- Turns an upright tube through 20.5° each way and also keeps it from moving up or down.
- Datum: the tube's axis and the upper face of the lower bearing's flange.
- Tube: 49.2 mm outside, 44 mm bore. Balls climb inside, so nothing may stand into the bore.
- The upper bearing's flange is 43 mm above the lower one.
- The tube has one M3 thread, 4.4 mm up. Its screw is 8 mm long under the head.
- A steel link lies 14.4 mm up and pivots 40 mm from the axis, 90° round from that thread, on a shoulder screw with M3 thread.
- The link pushes with up to 150 N when its servo stalls at the end of travel.
- Weight on the lower flange: about 12 N.
- Indoors; 2,000 a year.

Two jobs fit in one moulding: a sleeve that fills the space between the bearings, and an arm for the link. The sleeve is 42.2 mm long, which leaves 0.8 mm of play, and its wall thins from about 3.7 mm at the arm to 2.9 mm at the top.

Glass-filled nylon is stiff enough for the arm. A stalled servo bends it with 150 N at 11.6 mm from the sleeve. There the arm is 24 mm wide and 3 mm thick, so the bending stress is only 6 MPa. The link also pushes about 10 mm above the middle of the arm's thickness, and so twists it with 1.5 N·m. Even without the ribs' help that makes 21 MPa of shear, and some 37 MPa in all, against about 100 MPa for moist glass-filled nylon. Two ribs brace the boss that lifts the pivot to the link's height. The boss takes an M3 insert, because the pivot screw would wear a plastic thread.

A small pad sets the clamping screw's head 30.6 mm from the axis. Tightening the 8 mm screw draws the sleeve 0.15 mm on to the tube. The screw then ends 0.45 mm short of the tube's bore, and still has about 2.1 mm of thread in the tube. With a pad 0.5 mm lower it would stand 0.05 mm into the balls' way, and up to 0.3 mm more if the screw is long.

The model, in build123d:

```python
"""Sweep lever. Its sleeve stands between the two bushes and holds the column up and down. The datum, the upper face of the lower bush's flange, lies at z = -92"""

import math
from build123d import *

BRACKET = 2
COLUMN_D = 50
COLUMN_SEAT = 49.2  # turned at both ends, since extruded tube strays by 0.6
SHELF_TOP, SHELF_LOW = -44, -95  # upper faces of the bearing shelves
BUSH_FLANGE = 3
LEVER_R = 40
HORN_TOP = 17.4
LINK_Z = SHELF_LOW + HORN_TOP
LEVER_SCREW, COLUMN_PAD = (180, LINK_Z - 10), COLUMN_D / 2 + 5.6  # angle and height; the seat of screws that end just short of the ball's way
CUT = Mode.SUBTRACT


def polar(r, angle):
    return r * math.cos(math.radians(angle)), r * math.sin(math.radians(angle))


def cylinder(d, start, end, at=((0, 0),), axis="z", draft=0, mode=Mode.ADD):
    """Bosses or holes along an axis, of diameter d at start, narrowing toward end by draft. at: the other two coordinates."""
    far = d - 2 * abs(end - start) * math.tan(math.radians(draft))
    solids = []
    for place in at:
        k = "xyz".index(axis)
        origin, along = ((*p[:k], v, *p[k:]) for p, v in ((place, start), ((0, 0), 1 if end > start else -1)))
        plane = Plane(origin, z_dir=along)
        solids.append(Solid.make_cone(d / 2, far / 2, abs(end - start), plane) if draft else Solid.make_cylinder(d / 2, abs(end - start), plane))
    add(solids, mode=mode)


def hole(d, start, end, at=((0, 0),), axis="z", draft=0):
    cylinder(d, start, end, at, axis, draft, CUT)


def radial_hole(d, angle, z, outer, inner):
    add(Solid.make_cylinder(d / 2, outer - inner, Plane((*polar(inner, angle), z), (0, 0, 1), (*polar(1, angle), 0))), mode=CUT)


def prism(outline, start, end, draft=0, mode=Mode.ADD, on=Plane.XY):
    """Extrudes a sketch from height start to end; it narrows toward end by draft."""
    for face in outline.faces():
        face = on * Pos(0, 0, start) * face
        along = on.z_dir * (end - start)
        face = face if face.normal_at().dot(along) > 0 else -face
        add(Solid.extrude_taper(face, along, draft) if draft else Solid.extrude(face, along), mode=mode)


def turned(profile, mode=Mode.ADD, arc=360, start=0):
    """Revolves (r, z) corners about z; a third number rounds that corner."""
    with BuildSketch(Plane.XZ) as section:
        Polygon(*[p[:2] for p in profile], align=None)
        for p in profile:
            if len(p) == 3:
                fillet(section.vertices().sort_by_distance((p[0], p[1], 0))[0], p[2])
    add(Solid.revolve(section.sketch.face(), arc, Axis.Z).rotate(Axis.Z, start), mode=mode)


def plan(*corners):
    """A sketch through (x, y) corners; a third number rounds that corner."""
    with BuildSketch() as outline:
        Polygon(*[p[:2] for p in corners], align=None)
        for p in corners:
            if len(p) == 3:
                fillet(outline.vertices().sort_by_distance((p[0], p[1], 0))[0], p[2])
    return outline.sketch


LEVER_HUB, LEVER_ARM = COLUMN_SEAT / 2 + 3.8, LEVER_SCREW[1]

low, high, bore = SHELF_LOW + BUSH_FLANGE, SHELF_TOP - BRACKET - BUSH_FLANGE - 0.8, COLUMN_SEAT / 2 + 0.15
with BuildPart() as lever:
    turned([(bore + 0.1, low), (LEVER_HUB - 0.1, low), (LEVER_HUB, LEVER_ARM), (LEVER_HUB - 0.4, high), (bore + 0.4, high), (bore, LEVER_ARM)])
    prism(plan((-15, bore - 3.5), (-5, LEVER_R + 6, 4), (5, LEVER_R + 6, 4), (15, bore - 3.5), (10, bore), (0, bore + 2), (-10, bore)), LEVER_ARM, LEVER_ARM + 3)
    cylinder(9.5, LEVER_ARM + 3, LINK_Z, [(0, LEVER_R)], draft=1)
    for x in (-2.8, 2.8):
        prism(plan((x - 1.1, bore + 2), (x + 1.1, bore + 2), (x + 1.1, LEVER_R - 2), (x - 1.1, LEVER_R - 2)), LEVER_ARM + 3, LINK_Z - 0.5, 1)
    hole(4.06, LINK_Z, LEVER_ARM, [(0, LEVER_R)], draft=0.55)
    cylinder(7, -bore - 1, -COLUMN_PAD, [(0, LEVER_ARM)], "x")
    radial_hole(3.2, *LEVER_SCREW, COLUMN_D, 10)

result = lever.part
```
